- Carries a ring magnet beside the piston of a small air cylinder, so that switches outside can sense it.
- Datum: the shoulder of the piston rod, 2.8 mm in diameter; distances run toward the piston.
- A 2 mm threaded tail passes through this part. The piston, screwed onto the tail, clamps it with its front face at 2.45 mm.
- The magnet is 5.5 mm outside, 3.5 mm inside and 1.5 mm long. It is brittle and must not be clamped.
- At the end of the stroke a soft ring, 3.6 to 5.5 mm in diameter, presses on the shoulder side with 82 N. The magnet must not feel it.
- All of it moves in a 6 mm bore.
- Quantity: 2,000 a year.

A brittle magnet must stay out of the clamping path, so a hub carries the clamp load past it. The hub is 3.4 mm in diameter and 1.65 mm long. The magnet slips over it and keeps 0.15 mm of end play when the piston is tight.

A flange 5.6 mm wide and 0.8 mm thick takes the soft ring's push. The 82 N acts about 0.6 mm outside the hub: 49 Nmm over a section 10.7 mm round and 0.8 mm thick gives about 43 MPa, which is harmless. The flange also clears the 6 mm bore by 0.2 mm all round.

The 2.05 mm bore slides over the tail, and its chamfered mouth still leaves a seat on the 2.8 mm shoulder.

Stainless 303 is practically non-magnetic, so the flange doesn't draw the field away from the switches. The holder is turned from bar, parted off, and faced on its flange.

The part in CadQuery (millimetres):

```python
"""Magnet holder."""

import cadquery as cq

HOLDER_D, HOLDER_T, HOLDER_HUB_D, HOLDER_HUB_L, HOLDER_BORE = 5.6, 0.8, 3.4, 1.65, 2.05
PISTON_EDGE = 0.15
HOLDER_L = HOLDER_T + HOLDER_HUB_L


def half_section(outline):
    """The section of a turned piece, from (diameter, z) points."""
    return cq.Workplane("XZ").polyline([(d / 2, z) for d, z in outline]).close()


holder = half_section([
    (HOLDER_BORE + 2 * PISTON_EDGE, 0), (HOLDER_D - 2 * PISTON_EDGE, 0), (HOLDER_D, PISTON_EDGE), (HOLDER_D, HOLDER_T), (HOLDER_HUB_D, HOLDER_T),
    (HOLDER_HUB_D, HOLDER_L - PISTON_EDGE), (HOLDER_HUB_D - 2 * PISTON_EDGE, HOLDER_L), (HOLDER_BORE, HOLDER_L), (HOLDER_BORE, PISTON_EDGE),
]).revolve(360, (0, 0, 0), (0, 1, 0))

result = holder
```
